This carriage turns a lead screw's rotation into the push that moves a recliner: 1,500 N either way, half on each side, for 10,000 cycles. 200,000 a year.

Datum: the screw's axis (x) and the carriage's middle.
- Screw: Tr14 x 8, two starts, greased.
- Rail: y -21 to -3.5, z ±16.5, anodised, open in front over z ±10.5.
- Guard: y 4 to 13.5, z ±14. Only the 7.5 mm slot between rail and guard leads outward.
- Linkage plates 25 mm wide lie on the faces z = ±45, each with an 8 mm pivot at x = 0 and 6 mm thread-forming bolts at x = ±22.5, all at y = 0.
- Two limit switches in the rail: at either end of the stroke a plunger is 18 mm from the middle, at y -13.2. Its free tip is at z -3.4, and it trips by z -2.45. The case begins at z -1.5 and reaches from its board at y -16.4 up to y -10. Past the trip, it must stay pressed for 35 mm.

The plant can't mould threads.

Sliding on a rail and on a screw calls for acetal, which lets nut, slide and brackets be one injection moulding. Three slides form the passages. The nut is then bored to 10 mm and its two-start thread chased.

The thread is 32 mm long, which keeps its pressure at 1,500 / (8 x pi x 12 x 2) = 2.5 MPa. From the nut, two webs 4 mm thick pass through the slot to the wings. A vee between the wings clears the guard.

The rail's passage has 0.15 mm of play a side in the middle. It opens by another 0.3 mm toward each end, since the slides need draft.

Each face has an 8.5 mm hole for the pivot and two of 5 mm for the bolts, in bosses tied together by ribs about 2 mm thick instead of solid plastic.

A fin below the nut works the switches. Its face at z -1.65 stays clear of their cases, its flat runs 16 mm each way, and 20 degree ramps lead the plungers on.

CAD program (build123d, mm):

```python
"""Carriage."""

import functools
import math
from build123d import *

RETRACTED = 154
DRAFT, FINE_DRAFT = 1, 0.5
LEAD = 8
SCREW_STARTS = 2
FLANK = 15
THREAD_GAP = 1.5
NUT_BORE, NUT_ROOT_D, NUT_L = 10, 14.5, 32
THREAD_FROM = 16
SHOULDER_X = 68
NUT_PHASE = (SHOULDER_X + THREAD_FROM + LEAD / SCREW_STARTS / 2 - RETRACTED) % (LEAD / SCREW_STARTS)  # the nut's grooves take the screw's crests
RAIL_BACK = -21
RAIL_LIP = -3.5
RAIL_HALF = 16.5
RAIL_R = 2
CARRIAGE_L, CARRIAGE_HALF, FACE_HALF, CARRIAGE_WALL, SLIDE_PLAY = 66, 45, 16.2, 3.3, 0.15
LIP, WRAP_Y, POCKET_FLOOR, WEB_T, NUT_R = (2.4, 2), -25, 19.4, 4, 9.5
PLATE_Y, PLATE_TIP_Y, RIB_INSET, RIB_PITCH, RIB_COUNT, THIN_RIB = -28.3, -20.3, 1.4, 10.5, 5, 2.2
VEE = [(8.6, 17.3), (16.4, 38)]
CELL_X, BOLT_X, MID_BOSS, END_BOSS = 13.4, 22.5, (15.6, 8.5), (11.2, 5)
FIN_Y, FIN_FACE, FIN_T, FIN_RAMP, FIN_RAMP_L = -14.8, -1.65, 3.4, 20, 6
FIN_FLAT = 16  # each way from the middle; it holds either switch tripped up to the hard stop


def tan(degrees):
    return math.tan(math.radians(degrees))


def both_sides(half):
    """An outline from its half on one side of the sketch's first axis."""
    return half + [(u, -v) for u, v in reversed(half) if v]


def corners(x0, x1, y0, y1):
    return [(x0, y0), (x1, y0), (x1, y1), (x0, y1)]


def drafted(part, height, angle=DRAFT, mode=Mode.ADD):
    """Extrudes the part's open sketch; its walls lean in by angle as they leave the sketch's plane."""
    plane = part.pending_face_planes[0]
    solids = []
    for prism in extrude(amount=height, mode=Mode.PRIVATE).solids():
        walls = [f for f in prism.faces() if abs(f.normal_at().dot(plane.z_dir)) < 0.5]
        solids.append(prism.draft(walls, plane, angle if height > 0 else -angle))
    add(solids, mode=mode)


def turned(profile):
    """A profile of (radius, z) revolved about z."""
    with BuildPart() as part:
        with BuildSketch(Plane.YZ):
            Polygon(*profile, align=None)
        revolve(axis=Axis.Z)
    return part.part


def groove_turn(floor_r, mouth_r, floor_w, flank, lead):
    """One turn of a right-handed trapezoidal groove, starting on +x at z = 0."""
    mouth = floor_w / 2 + abs(mouth_r - floor_r) * tan(flank)
    with BuildPart() as groove:
        with BuildLine():
            Helix(lead, lead, floor_r)
        with BuildSketch(Plane.XZ):
            Polygon((floor_r, -floor_w / 2), (mouth_r, -mouth), (mouth_r, mouth), (floor_r, floor_w / 2), align=None)
        sweep(is_frenet=True)
    return groove.part


def carriage_pockets():
    """The cells between the bosses and radial ribs of one face; their floor follows the vee."""
    half_l, half_w = CARRIAGE_L / 2 - CARRIAGE_WALL, FACE_HALF - CARRIAGE_WALL
    spokes = [((0, 0), (CELL_X, half_w + 0.8)), ((BOLT_X, 0), (CELL_X, half_w + 0.4)), ((BOLT_X, 0), (half_l - 0.2, half_w))]
    with BuildPart() as pockets:
        with BuildSketch(Plane.XY.offset(CARRIAGE_HALF)):
            Polygon(*corners(THIN_RIB / 2, half_l, CARRIAGE_WALL / 2, half_w), align=None)
            Circle(MID_BOSS[0] / 2, mode=Mode.SUBTRACT)
            with Locations((BOLT_X, 0)):
                Circle(END_BOSS[0] / 2, mode=Mode.SUBTRACT)
            with Locations((CELL_X, 0)):
                Rectangle(THIN_RIB, 2 * FACE_HALF, mode=Mode.SUBTRACT)
            for hub, corner in spokes:
                SlotCenterPoint((Vector(hub) + corner) / 2, corner, THIN_RIB - 0.3, mode=Mode.SUBTRACT)
        drafted(pockets, POCKET_FLOOR - CARRIAGE_HALF, FINE_DRAFT)
        (y0, z0), (y1, z1) = VEE
        split(bisect_by=Plane((0, y0 - THIN_RIB, z0), z_dir=(0, z0 - z1, y1 - y0)))
        with BuildSketch(Plane.XY.offset(CARRIAGE_HALF)):
            add([Pos(0, 0, -CARRIAGE_HALF) * f.mirror(Plane.XZ) for f in pockets.faces().group_by(Axis.Z)[-1]])
        drafted(pockets, POCKET_FLOOR - CARRIAGE_HALF, FINE_DRAFT)
        mirror(about=Plane.YZ)
    return pockets.part


def rail_way(way, reach):
    """The rail's outline with its sliding play, which grows from the carriage's middle to its end."""
    with BuildPart() as room:
        with BuildSketch(Plane.YZ) as section:
            half = RAIL_HALF + SLIDE_PLAY
            Polygon(*corners(RAIL_BACK - SLIDE_PLAY, RAIL_LIP + SLIDE_PLAY, -half, half), align=None)
            fillet(section.vertices().group_by(Axis.X)[0], RAIL_R)
            fillet(section.vertices().group_by(Axis.X)[-1], 0.8)
        drafted(room, way * reach, -FINE_DRAFT)
    return room.part


def carriage_channel(way, reach):
    """The rail's way through one half of the carriage, round the nut and the switch fin."""
    with BuildPart() as fin:
        with BuildSketch(Plane.YZ):
            Polygon(*corners(FIN_Y, -NUT_R / 2, FIN_FACE - FIN_T, FIN_FACE), align=None)
        drafted(fin, way * (FIN_FLAT + FIN_RAMP_L), FINE_DRAFT)
        split(bisect_by=Plane((way * FIN_FLAT, 0, FIN_FACE - FIN_FLAT * tan(FINE_DRAFT)), z_dir=(-way * tan(FIN_RAMP), 0, -1)))
    with BuildPart() as channel:
        add(rail_way(way, reach))
        add(nut_boss(), mode=Mode.SUBTRACT)
        add(fin.part, mode=Mode.SUBTRACT)
    return channel.part


def nut_boss():
    end = NUT_R - CARRIAGE_L * tan(FINE_DRAFT)
    return Rot(0, 90, 0) * turned([(0, -CARRIAGE_L), (end, -CARRIAGE_L), (NUT_R, 0), (end, CARRIAGE_L), (0, CARRIAGE_L)])


def carriage_vee(reach):
    """The opening between the two wings, in which the guard lies."""
    web = RAIL_LIP + SLIDE_PLAY + WEB_T
    (y0, z0), (y1, z1) = VEE
    mouth = z1 + (z1 - z0) / (y1 - y0)
    with BuildPart() as vee:
        with BuildSketch(Plane.YZ):
            Polygon(*both_sides([(web, RAIL_HALF), (y0, z0), (y1 + 1, mouth), (reach, mouth + reach * tan(3))]), align=None)
        extrude(amount=CARRIAGE_L / 2 + 5, both=True)
        add(nut_boss(), mode=Mode.SUBTRACT)
    return vee.part


def nut_bore(mouth_d, inner_d):
    """The plain bore of the nut, at the -x end, and the clear bore beyond it."""
    x0, clear = -CARRIAGE_L / 2, NUT_ROOT_D / 2 + 0.15
    return Rot(0, 90, 0) * turned([(0, x0 - 1), (clear, x0 - 1), (clear, x0), (mouth_d / 2, x0 + 1), (inner_d / 2, x0 + NUT_L - 1),
                                   (clear, x0 + NUT_L), (clear + 0.35, 1 - x0), (0, 1 - x0)])


@functools.cache
def carriage_block():
    """The carriage as moulded, without the nut's bore."""
    half_l, lean = CARRIAGE_L / 2, CARRIAGE_HALF * tan(FINE_DRAFT)
    top = CARRIAGE_HALF + LIP[1]
    with BuildPart() as bay:  # the open side, between the end plates
        with BuildSketch(Plane.XY.offset(CARRIAGE_HALF)):
            Polygon(*corners(CARRIAGE_WALL - half_l, half_l - CARRIAGE_WALL, PLATE_Y - 5, -FACE_HALF), align=None)
        drafted(bay, -CARRIAGE_HALF, FINE_DRAFT)
        with BuildSketch():
            Polygon(*corners(-CARRIAGE_L, CARRIAGE_L, WRAP_Y, 0), align=None)
        drafted(bay, POCKET_FLOOR, DRAFT, Mode.SUBTRACT)
    with BuildPart() as block:
        with BuildSketch(Plane.YZ):
            Polygon((PLATE_Y, 0), (FACE_HALF + lean, 0), (FACE_HALF - 0.05, top), (FACE_HALF - LIP[0] + 0.1, top), (FACE_HALF - LIP[0], CARRIAGE_HALF),
                    (PLATE_TIP_Y, CARRIAGE_HALF), (PLATE_Y + 0.4, POCKET_FLOOR), align=None)
        extrude(amount=half_l + lean, both=True)
        draft(block.faces().filter_by(Axis.X), Plane.XY, FINE_DRAFT)
        fillet([e for e in block.edges() if e.bounding_box().size.Z > 2 * LIP[1]], 1.2)
        add(bay.part, mode=Mode.SUBTRACT)
        with BuildPart(mode=Mode.PRIVATE) as rib:
            for y, z in ((PLATE_Y, 0), (PLATE_Y + 0.4, POCKET_FLOOR), (PLATE_TIP_Y, CARRIAGE_HALF)):
                half_t = THIN_RIB / 2 + (CARRIAGE_HALF - z) * tan(FINE_DRAFT)
                with BuildSketch(Plane.XY.offset(z)) as section:
                    Polygon(*corners(-half_t, half_t, y + RIB_INSET, 1 - FACE_HALF), align=None)
                    fillet(section.vertices().group_by(Axis.Y)[0], 0.9)
            loft(ruled=True)
        with GridLocations(RIB_PITCH, 0, RIB_COUNT, 1):
            add(rib.part)
        add(carriage_pockets(), mode=Mode.SUBTRACT)
        with BuildSketch(Plane.XY.offset(CARRIAGE_HALF)):  # for an 8 mm pivot and two 6 mm thread-forming bolts
            Circle(MID_BOSS[1] / 2)
            with GridLocations(2 * BOLT_X, 0, 2, 1):
                Circle(END_BOSS[1] / 2)
        drafted(block, POCKET_FLOOR - CARRIAGE_HALF, FINE_DRAFT, Mode.SUBTRACT)
        mirror(about=Plane.XY)
        add(carriage_vee(2 * FACE_HALF), mode=Mode.SUBTRACT)
        for way in (1, -1):
            add(carriage_channel(way, half_l + 1), mode=Mode.SUBTRACT)
    return block.part


pitch = LEAD / SCREW_STARTS
with BuildPart() as carriage:
    add(carriage_block())
    add(nut_bore(NUT_BORE, NUT_BORE), mode=Mode.SUBTRACT)
    groove = Rot(0, 90, 0) * groove_turn(NUT_ROOT_D / 2, NUT_BORE / 2 - 0.3, THREAD_GAP, FLANK, LEAD)
    with Locations([(NUT_PHASE + k * pitch, 0, 0) for k in range(-11, 1)]):  # chased after moulding, as no core unscrews here
        add(groove, mode=Mode.SUBTRACT)

result = carriage.part
```
